Please design the stiffener over each support caster of a warehouse truck. The caster is bolted under a 12 mm foot plate and would bend it on its own.

Take x from the truck's middle and z from the foot plate's top. The caster's axis is at x 290; its screws come up 40 mm to each side of that axis, both across and along the truck. The foot plate's inner edge is at x 205. The deck's underside is at z 136. An upright side plate has its inner face at x 392 and is welded to foot plate and deck along both corners. The steering gear turns inside x 170.

If the truck rocks onto one caster, that caster can see the whole rear load, 7.3 kN upward. One stiffener serves each side of the truck, 400 a year, and the same piece should fit left and right.

The caster's push has to reach the deck and the side plate without bending the foot plate. A flat upright plate, 136 high, fills the space between foot plate and deck and stands across the truck on the caster's axis, midway between the screw rows.

It runs from x 215 to the side plate at 392. The 10 mm left at the foot plate's edge gives the end weld a seat. At its narrowest the plate is 167 x 8 = 1,336 mm2, so 7.3 kN presses it with only 5.5 MPa; the 8 mm are there for stiffness and sound fillet welds rather than for strength.

The two outer corners are cut off by 10 mm at 45°, because the side plate's own welds lie there and would hold the web off. With both corners cut alike the piece is symmetrical about its mid-height, so turned over it fits the other side. It is laser-cut from S355 and needs no further work.

The part in CadQuery (millimetres):

```python
"""Caster web. Stands on a foot plate over the caster, and takes its load to deck and side plate; turned over, it serves on the left.

x runs from the truck's middle; z = 0 is the web's mid-height, 68 above the foot plate's top.
"""

import cadquery as cq

WALL_T = 8
SIDE_T = 6
BODY_X = 398
BAY_X = BODY_X - SIDE_T
DECK_T = 12
DECK_TOP = 360
FOOT_PLATE_Z = 200
DECK_Z = DECK_TOP - DECK_T
CASTER_WEB_X = 215

half, snipe = (DECK_Z - FOOT_PLATE_Z - DECK_T) / 2, 10
web = (
    cq.Workplane("XZ")
    .polyline([
        (CASTER_WEB_X, -half),
        (BAY_X - snipe, -half),
        (BAY_X, snipe - half),
        (BAY_X, half - snipe),
        (BAY_X - snipe, half),
        (CASTER_WEB_X, half),
    ])
    .close()
    .extrude(WALL_T / 2, both=True)
)

result = web
```
